Two joints per drone, 48 a year, connect the flat underside of a tailplane to the inner faces of two fins that lean inward by 18 degrees going up; each carries about 10 N up or down, outdoors, and the tailplane must come off again. The datum is the corner line where fin face and underside meet: the fin has two 3.2 mm holes, 7 mm deep and 28 mm apart fore and aft, 3.3 mm down its face, and the tailplane has two holes for 2.2 mm tapping screws, also 28 mm apart, 14.1 mm inboard. Midway between them a servo lead leaves the fin about 5 mm below the tailplane, with a connector 8 mm wide and 4 mm high, and the distance between the fins may vary by a millimetre or so.

The joint is permanent on the fin and removable on the tailplane, at an odd angle, with pegs and a cable way. Printing in nylon powder makes all of that in one piece.

It is an angle 38 mm long with 3 mm legs. One lies flat under the tailplane and reaches 20 mm; the other follows the fin for 16 mm and is bonded to it. Two 3 mm pegs, 6 mm long, set its place while the glue cures. The level leg bends under 10 x 14.1 = 141 N mm, only about 2.5 MPa in its 38 x 3 mm section. A 3 mm radius fills the inner corner.

The screw holes are slots, 5.4 x 2.4 mm across the aircraft, and take up 1.5 mm either way between the fins.

A 9 x 6 mm opening in the leaning leg lets the lead through to its connector. Everything is symmetric fore and aft, so one pattern fits both sides.

CAD program (CadQuery, mm):

```python
"""Tail bracket. Pegged and bonded to the fin, and screwed to the tailplane through slots; its origin lies in the corner between them."""

from math import cos, radians, sin, tan
import cadquery as cq


def sind(angle):
    return sin(radians(angle))


def cosd(angle):
    return cos(radians(angle))


def tand(angle):
    return tan(radians(angle))


SKIN = 1  # sheeting
M2_CLEAR = 2.4
SERVO_SOCKET = (8, 4, 12)
BOOM_X = 402
FIN_Y = 826
CANT = 18
CORE = 6
TAIL_T = CORE + 2 * SKIN
TAIL_Z = 160
TAIL_UNDER = TAIL_Z - TAIL_T / 2
BRACKET_Y, BRACKET_SCREWS, BRACKET_LEG, BRACKET_REACH, BRACKET_PEG_UP = 734, (666, 28), 3, 20, 162
TAIL_PLUG_Z = TAIL_UNDER - BRACKET_LEG - SERVO_SOCKET[1] / 2
PEG_D = 3


def grid(size, centre=(0, 0)):
    """Four points at the corners of a rectangle."""
    return [(centre[0] + i * size[0] / 2, centre[1] + j * size[1] / 2) for j in (-1, 1) for i in (1, -1)]


FIN_EXIT = (BRACKET_Y - FIN_Y, TAIL_PLUG_Z / cosd(CANT))  # where the servo lead leaves the fin
BRACKET_PEGS = [(FIN_EXIT[0] + s * BRACKET_SCREWS[1] / 2, BRACKET_PEG_UP) for s in (1, -1)]
BRACKET_HOLES = sorted(grid(BRACKET_SCREWS, (0, BRACKET_Y)), reverse=True)


def fin_inside(z):
    """x of the port fin's inner face."""
    return BOOM_X - z * tand(CANT) - TAIL_T / 2 / cosd(CANT)


down, leg = cq.Vector(sind(CANT), -cosd(CANT)), BRACKET_LEG
inward = cq.Vector(-cosd(CANT), -sind(CANT))
corner = cq.Vector(fin_inside(TAIL_UNDER), BRACKET_Y, TAIL_UNDER)
fin = cq.Plane(
    origin=cq.Vector(BOOM_X, FIN_Y, 0) - corner,
    xDir=(0, 1, 0),
    normal=(cosd(CANT), 0, sind(CANT)),
)
inside_x = leg * (tand(CANT) - 1 / cosd(CANT))

bracket = (
    cq.Workplane("XZ")
    .polyline([
        (0, 0),
        (-BRACKET_REACH, 0),
        (-BRACKET_REACH, -leg),
        (inside_x, -leg),
        down * 16 + inward * leg,
        down * 16,
    ])
    .close()
    .extrude(BRACKET_SCREWS[1] / 2 + 5, both=True)
    .edges(cq.selectors.NearestToPointSelector((inside_x, 0, -leg)))
    .fillet(3)
)

pegs = (
    cq.Workplane(fin)
    .workplane(offset=-TAIL_T / 2)
    .pushPoints(BRACKET_PEGS)
    .circle(PEG_D / 2)
    .extrude(CORE)
)

slots = (
    cq.Workplane("XY")
    .pushPoints([(x - corner.x, y - corner.y) for x, y in BRACKET_HOLES[:2]])
    .slot2D(M2_CLEAR + 3, M2_CLEAR)
    .extrude(-leg)
)

# the servo lead comes through here
lead = (
    cq.Workplane("XY", origin=(0, 0, -leg))
    .rect(BRACKET_REACH, SERVO_SOCKET[0] + 1)
    .extrude(-(SERVO_SOCKET[1] + 2))
)

result = bracket.union(pegs).cut(slots).cut(lead)
```
